We need a cap for the top of a steering toy on a baby's play panel. It keeps the toy on its pivot and must itself stand still while the toy spins below it.

Datum is the pivot's flat end, z up. The end is 2 mm thick, with a 3.2 mm hole in its middle that can be reached from below. On it stands a ring, 11.8 mm outside, 6.6 mm inside and 2.5 mm high, cut across by a slot 2.3 mm wide. The toy's flat drum turns 0.3 mm below the datum. It has a 13.1 mm bore, and a ring groove 0.7 mm deep between 15 and 23 mm diameter.

A child may pull at the cap with 90 N and will mouth it. 60,000 a year.

The cap is a smooth ABS dome, 28 mm across and 14 mm high, with a wall of about 1.8 mm. Its rim reaches more than 7 mm past the drum's bore all round, so the toy cannot come off over it. The rim lies level with the pivot's end, which keeps the 0.3 mm running gap.

A 6 mm post in the middle fits inside the 6.6 mm ring and stands on the pivot's end. It takes a 2.9 x 9.5 mm tapping screw from below, so nothing shows outside. The screw enters the post by 7.5 mm, but about 2.6 mm of that is its point, so the full thread bites 4.9 mm; at 90 N that is 90 / (π x 2.9 x 4.9) = 2.0 MPa in shear, about a tenth of what ABS bears.

A 1.8 mm rib across the post drops into the ring's slot. Without it, the spinning toy could turn the cap and loosen the screw.

The dome is moulded through a 2 mm post inside, 9.5 mm from the axis, which leaves the rim smooth. Any gate mark there runs over the drum's groove.

The model, in CadQuery:

```python
"""Yoke cap."""

from math import asin, cos, radians, sin, tan
import cadquery as cq

DRAFT = 0.6
PILOT = {2.2: 1.8, 2.9: 2.4, 4.2: 3.5}  # at the mouth, for ISO 7049 tapping screws
GATE_POST = 2
CAP_GATE = (9.5, 0)


def post(d, z0, z1, at=(0, 0), draft=0):
    """A round post, d across at z0, that widens by the draft toward its root at z1."""
    return cq.Workplane("XY", origin=(*at, z0)).circle(d / 2).extrude(z1 - z0, taper=-draft)


def cored(d, mouth, end, at=(0, 0)):
    """A hole, d across at its mouth, that narrows by the draft."""
    return post(d, mouth, end, at, -DRAFT)


def fin(x0, x1, tip, root, thick=1.2):
    """A rib along x from x0 to x1, thick at its tip and drafted toward its root."""
    wide = thick / 2 + abs(root - tip) * tan(radians(DRAFT))
    return (
        cq.Workplane("YZ", origin=(x0, 0, 0))
        .polyline([(-thick / 2, tip), (thick / 2, tip), (wide, root), (-wide, root)])
        .close()
        .extrude(x1 - x0)
    )


def dome(r, z0, z1, rise):
    """A drafted drum from z0 to z1 under a spherical cap."""
    edge = r - (z1 - z0) * tan(radians(1))
    ball = (edge**2 + rise**2) / (2 * rise)
    half = asin(edge / ball) / 2
    mid = (ball * sin(half), z1 + rise - ball + ball * cos(half))
    return (
        cq.Workplane("XZ")
        .moveTo(0, z0)
        .lineTo(r, z0)
        .lineTo(edge, z1)
        .threePointArc(mid, (0, z1 + rise))
        .close()
        .revolve(360, (0, 0, 0), (0, 1, 0))
    )


result = (
    dome(14, 0, 2, 12)
    .cut(dome(12.2, -0.1, 1.9, 10.3))
    .union(post(6, 0, 12.8, draft=DRAFT))
    .union(fin(-5.8, 5.8, 0.3, 12.2, 1.8))
    .union(post(GATE_POST, 0, 9, CAP_GATE, DRAFT))
    .cut(cored(PILOT[2.9], 0, 11.8))
)
```
